- Two of these carry a busway switch in its steel box: one at each end of the rotor, the same part on both sides.
- Datum: the rotor's axis and the switch's mid-plane.
- Rotor: 18 mm journals, with shoulders 73.6 mm from the mid-plane.
- Rotor stop, on one side: a 10 mm pin on a 24 mm radius, to be stopped 25° either side of straight forward, with 458 N at most.
- Moulded base: edge at 71 mm, underside 20 mm behind the axis, screw holes at 65 mm out and 55 mm up and down.
- Box: back wall 51.5 mm behind the axis, holes for M5 screws from outside at 87 mm out and 62 mm up and down.
- Bearing load: 336 N from the hand drive.
- A bare neutral link lies 74 mm below the axis, 33.5 to 35.5 mm behind it. Keep 7.5 mm away.
- Dry indoors; 6,000 a year.

A single bent plate joins rotor, base and box, so the blades' position does not depend on the box's thin walls. It is 2 mm S355, laser-cut, bent and zinc plated.

The web stands square to the rotor and takes the load in its own plane. Where it is 72 mm wide, 24 mm behind the axis, 336 N gives 336 × 24/1728 mm³ = 4.7 MPa. An 18.3 mm hole is the bearing. The web's inner face stands 0.4 mm from the rotor's shoulder.

A curved slot, 10.3 mm wide, stops the pin at both ends of its 50°. Laser cutting puts the slot and bearing in one setting.

Two tabs fold inward under the base. The foot folds outward, where its clinch nuts take the screws from outside and stay clear of the base.

The web's ends are cut back by 5 mm. That leaves 9 mm to the neutral link; uncut, it would be 4 mm. Both ends are alike, so one part fits either side.

The part in OpenSCAD (millimetres):

```openscad
// Frame.

$fn = 96;

SHEET = 1.5;
PLATE = 2;
FLOOR = 4;
RUNNING = 0.3;
DRIVE_PIN = 10;
M4_HOLE = 4.5;
M5_CLINCH = 6.4;
BACK = 163;
INSIDE = BACK - SHEET;
ROTOR = [110, 159];
ROTOR_SWING = 50;
SHAFT = 18;
STOP_R = 24;
BASE_Y = 126;
FRAME_X = 74;
FRAME_FOOT = [87, 62];
FRAME_TAB = [65, 55];

x = FRAME_X + 1;
foot = INSIDE - ROTOR[0] - 1;
tab = BASE_Y + FLOOR - ROTOR[0] + 1;
eps = 0.1;

function polar(radius, angle) = radius * [cos(angle), sin(angle)];

function about(width, centre = 0) = [centre - width / 2, centre + width / 2];

// Sheet with one square bend, seen on edge, from the ends and corner of its middle line.
module section(t, a, corner, b) {
    radius = 1.5 * t;
    to_a = (a - corner) / norm(a - corner);
    to_b = (b - corner) / norm(b - corner);
    centre = corner + radius * (to_a + to_b);
    turn = [for (s = [0 : 3.75 : 90]) -cos(s) * to_b - sin(s) * to_a];
    inner = [for (d = turn) centre + (radius - t / 2) * d];
    outer = [for (i = [len(turn) - 1 : -1 : 0]) centre + (radius + t / 2) * turn[i]];
    polygon(concat(
        [a + to_b * t / 2], inner, [b + to_a * t / 2],
        [b - to_a * t / 2], outer, [a - to_b * t / 2]
    ));
}

// A bent strip that reaches over span in z; the inside radius is one thickness.
module fold(span, t, a, corner, b) {
    translate([0, 0, span[0]])
        linear_extrude(span[1] - span[0])
            section(t, a, corner, b);
}

module block(x, y, z) {
    translate([x[0], y[0], z[0]])
        cube([x[1] - x[0], y[1] - y[0], z[1] - z[0]]);
}

// Hole along y, at a point in x and z.
module pierce(d, point) {
    translate([point[0], 0, point[1]])
        rotate([90, 0, 0])
            cylinder(d = d, h = 200, center = true);
}

// Slot with round ends, along an arc about the origin.
module slot_arc(radius, from, to, width) {
    steps = 48;
    angles = [for (i = [0 : steps]) from + (to - from) * i / steps];
    polygon(concat(
        [for (a = angles) polar(radius + width / 2, a)],
        [for (i = [steps : -1 : 0]) polar(radius - width / 2, angles[i])]
    ));
    for (a = [from, to])
        translate(polar(radius, a))
            rotate(a)
                circle(d = width);
}

module rotor_plate() {
    swing = ROTOR_SWING / 2 - RUNNING / 2 / STOP_R * 180 / PI;
    translate([FRAME_X, 0, 0])
        rotate([90, 0, 90])
            linear_extrude(PLATE)
                difference() {
                    // the last millimetre runs into the bent sheet
                    polygon([
                        [-34, -20], [tab + 3, -36], [tab + 4, -36],
                        [tab + 4, 36], [tab + 3, 36], [-34, 20]
                    ]);
                    circle(d = SHAFT + RUNNING);
                    slot_arc(STOP_R, 180 - swing, 180 + swing, DRIVE_PIN + RUNNING);
                }
}

module frame() {
    difference() {
        union() {
            fold(about(140), PLATE, [x, tab + 3], [x, foot], [96, foot]);
            for (side = [1, -1])
                fold(about(20, side * FRAME_TAB[1]), PLATE, [58, tab], [x, tab], [x, tab + 10]);
            rotor_plate();
        }
        for (side = [1, -1]) {
            block(about(PLATE + 2 * eps, x), [0, foot - 6], about(10, side * 70));  // clear of the neutral link
            pierce(M4_HOLE, [FRAME_TAB[0], side * FRAME_TAB[1]]);
            pierce(M5_CLINCH, [FRAME_FOOT[0], side * FRAME_FOOT[1]]);
        }
    }
}

frame();
```
